A quadcopter's four arm tubes are clamped between a lower deck and this upper member, which must stiffen the frame against twisting. From the body's vertical axis, the arms lie at 45 degrees to x and y. Each has four vertical M3 bolts, at radii of 97 and 121 mm and 20.5 mm to either side of the arm. A battery 90 mm wide in x and 186 mm long in y stands up through the middle. Its plug, 10 x 21 mm in plan, is pulled upward at x = 71, y = 0. A key must reach screws below at x = ±83, y = ±68.5, and a 16 x 12 mm contact block needs a seat at x = 0, y = 122. A rotor's 40 N becomes 665 N at its outer clamp. The frame enters the hull through a 280 mm round hatch, then past a gutter of 269.2 mm bore. We need 150 a year.

Twisting is best resisted by a wide plate in shear, so I keep as much sheet round the battery as the other parts allow. It is 1.5 mm 6061-T6, cut by laser: the whole part is flat, and no die is needed for 150 a year.

The outline is a 268 mm circle, which passes the gutter with 0.6 mm all round, with flats 212 mm apart. The opening measures 95 x 190 mm, so the battery has 2.5 mm at each side and 2 mm at each end. Bays widen it to x = ±84 and let the plug out. The ends keep 39 mm of plate, which also seats the contact block.

Sixteen 3.4 mm holes take the clamp bolts. Over each arm a 24 x 28 mm window lets the key down to the screw below. Inside corners are rounded, by 5 mm in the opening and 6 mm in the windows, to spread the stress.

CAD program (OpenSCAD, mm):

```openscad
// Frame ring.

$fn = 96;

ARM_ANGLES = [315, 45, 135, 225];
PLATE_T = 1.5;
RING_R = 134;
RING_HALF = 106;
RING_OPENING = [[84, 20], [47.5, 58], [47.5, 95]];  // a quarter of the opening
RING_WINDOW = [112, 24, 28];  // a window's place and size
OPENING_R = 5;
WINDOW_R = 6;
CLAMP_AT = [97, 121];
CLAMP_BOLT = 20.5;
CLEAR_3 = 3.4;  // clearance hole
eps = 1;

half = [
    for (i = [len(RING_OPENING) - 1 : -1 : 0]) [RING_OPENING[i].x, -RING_OPENING[i].y],
    for (p = RING_OPENING) p
];

// Rounds both the inner and the outer corners.
module rounded(r) {
    offset(r = -r) offset(r = 2 * r) offset(delta = -r) children();
}

module opening() {
    rounded(OPENING_R)
        polygon([for (side = [1, -1]) for (p = half) side * p]);
}

module window() {
    translate([RING_WINDOW[0], 0])
        offset(r = WINDOW_R)
            square([RING_WINDOW[1] - 2 * WINDOW_R, RING_WINDOW[2] - 2 * WINDOW_R], center = true);
}

module clamp_bolts() {
    for (r = CLAMP_AT, side = [-CLAMP_BOLT, CLAMP_BOLT])
        translate([r, side]) circle(d = CLEAR_3);
}

module ring() {
    linear_extrude(PLATE_T)
        difference() {
            intersection() {
                circle(RING_R, $fn = 360);
                square([2 * RING_HALF, 2 * (RING_R + eps)], center = true);
            }
            opening();
            for (a = ARM_ANGLES)
                rotate(a) {
                    window();
                    clamp_bolts();
                }
        }
}

ring();
```
